A camera looks out through the robot's front wall. Design the part that holds its window and seals the opening; 60 a year, in dust and splashes.

Heights are from the wall's outer face, outward positive. The wall is 2 mm sheet with an 18.5 mm hole. Behind it, from -2 to -7, an aluminium bar has an M18 x 1 thread on the same centre. The window is a glass disc, 14.3 mm across and 1.5 mm thick, bonded in from behind. The camera's lens barrel, 14 mm across, comes up to -2.8 and is fitted later from inside. The seal is a 20 x 1 O-ring lying on the wall, squeezed to 0.75 mm. The camera's posts leave a 25 mm circle free behind the bar. The picture must not be cut off by the rim up to 55 degrees off the axis. Keep it under 30 mm across and 4 mm proud, with a smooth face.

The view decides the front. From a 13 mm aperture the face opens in a cone to 21.4 mm over 2.4 mm of height, which is 60 degrees off the axis and so outside the 55 asked for. That lets the window sit sunk at -1, where knocks don't reach it.

The cone alone doesn't settle the view: the aperture's front edge, at -0.2, limits it too. A straight ray at 55 degrees past that edge crosses the axis 6.5 / tan 55 = 4.55 mm further in, at -4.75. The lens's entrance pupil must lie no deeper than that, which is 1.95 mm behind the barrel's front. The glass bends the ray and gives about 0.8 mm more, which I leave for the width of the beam. I don't have the pupil's place, so the 55 degrees are not yet shown: get it from the lens's data or measure it before the part is made. A deeper pupil needs another lens. A wider aperture won't do: 1 mm more across gains only 0.35 mm of depth, and leaves the glass a seat just 0.15 mm wide.

I turn the part from 6061 and paint it matt against reflections. The head is 23 mm across and stands 2.2 mm proud. A 20.4 mm collar lands on the wall and holds the flange 0.75 mm off it, which fixes the O-ring's squeeze. The M18 x 1 thread ends in a 2 mm relief, so the collar always lands first.

The stem's bore is 14.5 mm. It takes the glass with 0.2 mm for adhesive, and the lens barrel with 0.25 mm all round.

The face stays smooth because the bezel is driven from behind. The stem ends 2.5 mm past the bar, with a slot 2.5 mm wide and 1.5 mm deep across it for a blade key, used before the camera goes in.

The part in CadQuery (millimetres):

```python
"""Front camera bezel."""

import cadquery as cq

LEAD_IN = 0.3
THREAD_LEAD = 0.7
NECK_L, RELIEF_W = 0.5, 2  # the stem's thread ends in a relief, and could run on 1.5 mm after the collar has landed
FINE_CORD_ROOM = 0.75
BEZEL_H = 2.2
BEZEL_STEM = 9.5
BEZEL_LAND = 0.8
WINDOW_SEAT = -1
BEZEL_TAIL, BEZEL_SLOT_W, BEZEL_SLOT_DEPTH = 2, 2.5, 1.5  # a camera bezel's stem ends in a cross slot for a blade key
FRONT_BEZEL = dict(d=23, collar=20.4, thread=18, bore=14.5, aperture=13)


def half_section(*points):
    """The (radius, z) outline of a turned piece."""
    return cq.Workplane("XZ").polyline(points).close()


def stem_outline(thread, length, tail, collar):
    """A bezel's (radius, z) from the end of its stem: a plain tail, the thread, its relief, a neck, and the collar that bears on the shell at z = 0."""
    crest, root, start, end = thread / 2, thread / 2 - THREAD_LEAD, tail - length, -NECK_L - RELIEF_W
    return [(root, -length), (root, start), (crest, start + THREAD_LEAD), (crest, end), (root, end), (root, -NECK_L), (crest, -NECK_L), (crest, 0),
            (collar / 2, 0), (collar / 2, FINE_CORD_ROOM)]


def camera_bezel(d, collar, thread, bore, aperture):
    """A sunk cone round the window, on a fine-threaded stem. Before the camera goes in, a key in the tail's slot draws the collar onto the shell with 1 N m."""
    bezel = half_section(
        (bore / 2, -BEZEL_STEM), *stem_outline(thread, BEZEL_STEM, BEZEL_TAIL, collar), (d / 2, FINE_CORD_ROOM), (d / 2, BEZEL_H - LEAD_IN), (d / 2 - LEAD_IN, BEZEL_H),
        (d / 2 - BEZEL_LAND, BEZEL_H), (aperture / 2, WINDOW_SEAT + BEZEL_LAND), (aperture / 2, WINDOW_SEAT), (bore / 2, WINDOW_SEAT),
    ).revolve(360, (0, 0, 0), (0, 1, 0))
    slot = cq.Workplane("XY", origin=(0, 0, -BEZEL_STEM)).box(thread, BEZEL_SLOT_W, BEZEL_SLOT_DEPTH, centered=(True, True, False))
    return bezel.cut(slot)


result = camera_bezel(**FRONT_BEZEL)
```
